This plate closes one end of a sealed aluminium box and ties its floor to the wall that carries a bearing. With the floor's underside and mid-width as datum, the 162 mm wide floor takes M4 screws 7.5 mm up, at −52, 0 and +52 mm; the wall takes two at −75 mm, 52 and 132 mm up. A roof sheet lies at 175 mm, with M3 screws at −42 and +43 mm. A sun shield stands on M3 posts at ±74 mm, 28 and 160 mm up, and at 0, 168 mm up. Side covers' lips lie on 45° bevels of 6.8 mm at the lower corners. A push on the instrument brings about 300 N up or down through the wall. Keep it light. It stands outdoors behind the shield; 40 a year.

Four neighbours screw to this plate near its edges and almost nothing touches its middle, so it is a frame with a thin skin.

I mill it from 6 mm 6061: holes and outline from outside, then a pocket of 132 × 140 mm from inside. Only the roof's two holes are drilled from the top edge. The pocket is 3.5 mm deep, leaves 2.5 mm of skin and saves about 175 g. A bent sheet would be cheaper, but its edge couldn't take the roof's screws.

The rims follow from the threads. At the top, 14 mm holds the roof's M3 holes, which with their drill points go 9 mm down. The sides keep 15 mm for posts and wall screws, and the bottom 21 mm, which covers the floor's edge.

The 300 N act in the plate's own plane and reach it through two M4 screws, 150 N each, which is little for either. They leave through the floor's three; as the wall stands 75 mm off the middle, the nearest of these takes 100 + 216 = 316 N, still little for an M4. Post threads run through the full 6 mm. Three of them, at 0 and +74 mm, open into the sealed box, so their posts go in with sealant. Anodising protects the surface.

The part in build123d (millimetres):

```python
"""Front end plate. z points up and the box's inside lies toward +x; the floor's underside is at z = 363, its mid-width at y = 7."""

import math
from collections import namedtuple
from build123d import *

SOCKET_PITCH = 23
SOCKET_HOLE = 21
SHEET_T = 2
FLOOR_Z = 363
HEAD_X = 24
HEAD_Y = 7
HEAD_W = 170
BOX_L, BOX_W, BOX_TOP, END_T, FLOOR_T = 174, 162, 538, 6, 15
LIP_Z = 371
BEVEL = LIP_Z - FLOOR_Z - (HEAD_W - BOX_W) / 2 + SHEET_T * math.sqrt(2)  # the covers' lips lie on it
HOOD_SCREWS = [(s * 74, z) for s in (-1, 1) for z in (391, 523)]
HOOD_TOP_SCREW = (0, 531)
HEAD_SOCKETS = [(-47, 437), (10, 437), (-47, 392)]  # y, z: signal, power, sun sensor
WALL_Y = -73
WALL_T = 10
END_POCKET = 3.5
FLOOR_EDGE_SCREWS, WALL_EDGE_SCREWS = (-45, HEAD_Y, 59), (415, 495)
ROOF_SCREWS = [(HEAD_X + s * (BOX_L - END_T) / 2, y) for s in (-1, 1) for y in (-35, 50)]
COARSE = {2: 0.4, 2.5: 0.45, 3: 0.5, 4: 0.7, 5: 0.8, 6: 1, 8: 1.25}
X = Vector(1, 0, 0)


def section(*corners):
    """Half section of a turned piece, from corners (diameter, z) or (diameter, z, chamfer)."""
    plain_corners, points = [Vector(c[0] / 2, c[1]) for c in corners], []
    for k, (corner, at) in enumerate(zip(corners, plain_corners)):
        beside = (plain_corners[k - 1], plain_corners[(k + 1) % len(corners)])
        points += [at + (other - at).normalized() * corner[2] for other in beside] if len(corner) > 2 else [at]
    return outline([(p.X, p.Y) for p in points], Plane.XZ)


def outline(corners, plane=Plane.XY):
    """Closed outline through corners (u, v) or (u, v, radius)."""
    turn = sum(a[0] * b[1] - a[1] * b[0] for a, b in zip(corners, [*corners[1:], corners[0]]))
    with BuildSketch(plane) as sketch:
        Polygon(*[c[:2] for c in (corners if turn > 0 else corners[::-1])], align=None)
        for u, v, radius in [c for c in corners if len(c) > 2]:
            fillet(sketch.vertices().sort_by_distance((u, v, 0))[0], radius)
    return sketch.sketch


def window(u0, u1, v0, v1, radius, plane=Plane.XY):
    return outline([(u0, v0, radius), (u1, v0, radius), (u1, v1, radius), (u0, v1, radius)], plane)


def square(pitch):
    return [(x * pitch / 2, y * pitch / 2) for x in (-1, 1) for y in (-1, 1)]


def facing(at, way):
    """A place on a face; its z points out of the metal."""
    return Location(Plane(origin=at, z_dir=way))


def on_top(points, z):
    return [Pos(x, y, z) for x, y in points]


Drilled = namedtuple("Drilled", "at d depth kind through pitch sink")


def plain(places, d, depth, through=True, sink=0):
    return [Drilled(at, d, depth, "plain", through, 0, sink) for at in places]


def tapped(places, d, depth, through=False, pitch=None):
    """A blind one is drilled three pitches deeper than its thread."""
    return [Drilled(at, d, depth, "tapped", through, pitch or COARSE[d], 0) for at in places]


def drill(holes):
    """Cuts the holes in the piece that is being built; blind ones end in the drill's point."""
    tools = []
    for hole in holes:
        core, bottom = hole.d - hole.pitch, -hole.depth - 3 * hole.pitch
        mouth = [(hole.sink, 0), (hole.d, (hole.d - hole.sink) / 2)] if hole.sink else [(hole.d, 0)]
        pilot = [(core, -hole.depth), (core, bottom)] if hole.pitch else []
        end = [(0, -hole.depth)] if hole.through else [*pilot, (0, bottom - 0.3 * core)]
        tools.append(hole.at * Solid.revolve(section((0, 0), *mouth, (hole.d, -hole.depth), *end).face(), 360, Axis.Z))
    if tools:
        add(tools, mode=Mode.SUBTRACT)


def socket_screws(places, lift=0):
    return [at * Pos(x, y, lift) for at in places for x, y in square(SOCKET_PITCH)]


BOX_Y = (HEAD_Y - BOX_W / 2, HEAD_Y + BOX_W / 2)
FLOOR_EDGE = [(y, FLOOR_Z + FLOOR_T / 2) for y in FLOOR_EDGE_SCREWS]
WALL_EDGE = [(WALL_Y + WALL_T / 2, z) for z in WALL_EDGE_SCREWS]


def box_section(top, plane):
    """The inner box across x, bevelled for the covers' lips."""
    y0, y1 = BOX_Y
    return outline([(y0 + BEVEL, FLOOR_Z), (y1 - BEVEL, FLOOR_Z), (y1, FLOOR_Z + BEVEL), (y1, top), (y0, top), (y0, FLOOR_Z + BEVEL)], plane)


HOOD_POSTS = [(HEAD_Y + y, z) for y, z in (*HOOD_SCREWS, HOOD_TOP_SCREW)]


def end_plate_holes(side):
    """Side 1 is the rear end, with the sockets. The plate's outer face lies on x = 0."""
    outside = lambda points: [facing((0, y, z), X * side) for y, z in points]
    holes = [*plain(outside(FLOOR_EDGE + WALL_EDGE), 4.5, END_T), *tapped(outside(HOOD_POSTS), 3, END_T, through=True),
             *tapped(on_top([(-side * END_T / 2, y) for _, y in ROOF_SCREWS[:2]], BOX_TOP), 3, 7)]
    if side > 0:
        holes += plain(outside(HEAD_SOCKETS), SOCKET_HOLE, END_T) + tapped(socket_screws(outside(HEAD_SOCKETS)), 3, END_T, through=True)
    return holes


holes = end_plate_holes(-1)
side = -1
holes = holes

y0, y1 = BOX_Y[0] + 15, BOX_Y[1] - 15
low, high = FLOOR_Z + FLOOR_T + 6, BOX_TOP - 14
round_sockets = [(32, low, 8), (y1, low, 8), (y1, high, 8), (y0, high, 8), (y0, 458, 8), (32, 458, 8)]
inner = Plane.YZ.offset(-side * END_T)
with BuildPart() as plate:
    extrude(box_section(BOX_TOP, inner), side * END_T)
    extrude(outline(round_sockets, inner) if side > 0 else window(y0, y1, low, high, 8, inner), side * END_POCKET, mode=Mode.SUBTRACT)
    drill(holes)

result = plate.part
```
